- Holds a drone's motor mount on the end of its arm, from below.
- Datum: the arm tube's axis, with x = 0 at the tube's end and x running along the tube away from the motor.
- Tube: carbon, 40 mm outside, 2 mm wall; it must not be crushed locally.
- Motor mount: a saddle over the upper half of the tube, up to x = 45, ending 0.4 mm above the axis. Its flat ears have 3.4 mm holes for M3 screws from above, at x = 20 and 34, 26.5 mm to each side.
- The motor's housing fills the space before x = 0. A hose leaves the tube's underside from x = 73 on.
- Load: 150 N upward on the motor's axis at x = -60, and 5 N m about that axis; constant vibration.
- Pesticide mist and rain.
- 3,200 a year.

The thrust tries to lever the saddle off the tube, and this cap holds it down. Taken about the saddle's far end, the nearer pair of screws sees about 260 N each.

At 3,200 a year a die-cast half shell in A380 is cheaper than milling one, and it matches the curve of the tube. It runs from x = 0.4 to 45, the full length of the saddle, so the pressure on the carbon is spread. The wall is 3 mm.

The cap stops 0.4 mm below the axis. With the saddle's own 0.4 mm, that leaves a 0.8 mm gap for the screws to close on the tube. The ears are 6 mm thick and tapped M3 right through, twice the screw's diameter, so no nuts are needed. Ends and ears have 2 degrees of draft. Powder coating keeps the spray off.

The part in build123d (millimetres):

```python
"""Mount cap. The origin is the middle of the motor's top: the tube's end, the brief's x = 0, lies at x = 60 here, and the tube's axis at z = -47."""

import math
from build123d import *

ARM_DROP = 47  # arm axis under the motor's top
CUT = Mode.SUBTRACT


def sin(angle):
    return math.sin(math.radians(angle))


def tan(angle):
    return math.tan(math.radians(angle))


def outline(points, plane=Plane.XY):
    """A face within corners (x, y) or (x, y, radius)."""
    spots, corners, edges = [Vector(p[0], p[1]) for p in points], [], []
    for k, here in enumerate(spots):
        radius = points[k][2] if len(points[k]) > 2 else 0
        back, ahead = (spots[k - 1] - here).normalized(), (spots[(k + 1) % len(spots)] - here).normalized()
        half = back.get_angle(ahead) / 2
        corners.append([here + back * (radius / tan(half)), here + (back + ahead).normalized() * (radius / sin(half) - radius),
                        here + ahead * (radius / tan(half))] if radius else [here])
    for before, corner in zip(corners[-1:] + corners, corners):
        if (corner[0] - before[-1]).length > 1e-6:
            edges.append(Edge.make_line(before[-1], corner[0]))
        if len(corner) > 1:
            edges.append(Edge.make_three_point_arc(*corner))
    return plane * Face(Wire(edges))


def inset(points, by):
    """An anticlockwise outline moved inward."""
    spots, moved = [Vector(p[0], p[1]) for p in points], []
    for k, here in enumerate(spots):
        a, b = (here - spots[k - 1]).normalized(), (spots[(k + 1) % len(spots)] - here).normalized()
        spot = here + Vector(-a.Y - b.Y, a.X + b.X) * (by / (1 + a.dot(b)))
        radius = points[k][2] if len(points[k]) > 2 else 0
        moved.append((spot.X, spot.Y, radius and max(radius - by * math.copysign(1, a.cross(b).Z), 0.5)))
    return moved


def tapered(points, z0, z1, draft):
    """A prism on an outline that shrinks by its draft from z0 to z1."""
    ends = outline(points, Plane.XY.offset(z0)), outline(inset(points, abs(z1 - z0) * tan(draft)), Plane.XY.offset(z1))
    return Solid.make_loft([end.outer_wire() for end in ends], ruled=True)


def peg(d, z0, z1, draft=0, at=(0, 0)):
    """A round boss or pin, d across at z0, that shrinks by its draft toward z1."""
    plane, length = Plane((*at, z0), x_dir=(1, 0, 0), z_dir=(0, 0, z1 - z0)), abs(z1 - z0)
    return Solid.make_cone(d / 2, d / 2 - length * tan(draft), length, plane) if draft else Solid.make_cylinder(d / 2, length, plane)


TUBE_D = 40
TUBE_END, SADDLE_END, SADDLE_R = 60, 105, 23
PINCH_SCREWS = [(x, y) for x in (80, 94) for y in (-26.5, 26.5)]
PINCH_GAP, EAR_H = 0.4, 6
ALONG_TUBE = Plane((0, 0, -ARM_DROP), x_dir=(0, 1, 0), z_dir=(1, 0, 0))


def half_shell(radius, x0, x1, side, gap=PINCH_GAP):
    """Half a cylinder about the tube, above (1) or below (-1) its axis, with drafted ends."""
    foot = -ARM_DROP + side * gap
    return (ALONG_TUBE * peg(2 * radius, x0 - 1, x1 + 1)) & tapered([(x0, -40), (x1, -40), (x1, 40), (x0, 40)], foot, foot + side * 30, 2)


def pinch_ears(side):
    foot = -ARM_DROP + side * PINCH_GAP
    return tapered([(74, -31, 4), (100, -31, 4), (100, 31, 4), (74, 31, 4)], foot, foot + side * EAR_H, 2)


drilled = True

with BuildPart() as cap:
    add([half_shell(SADDLE_R, TUBE_END + 0.4, SADDLE_END, -1), pinch_ears(-1)])
    add(ALONG_TUBE * peg(TUBE_D, TUBE_END - 1, SADDLE_END + 1), mode=CUT)
    if drilled:
        add([peg(3, -ARM_DROP, -ARM_DROP - 8, at=at) for at in PINCH_SCREWS], mode=CUT)

result = cap.part
```
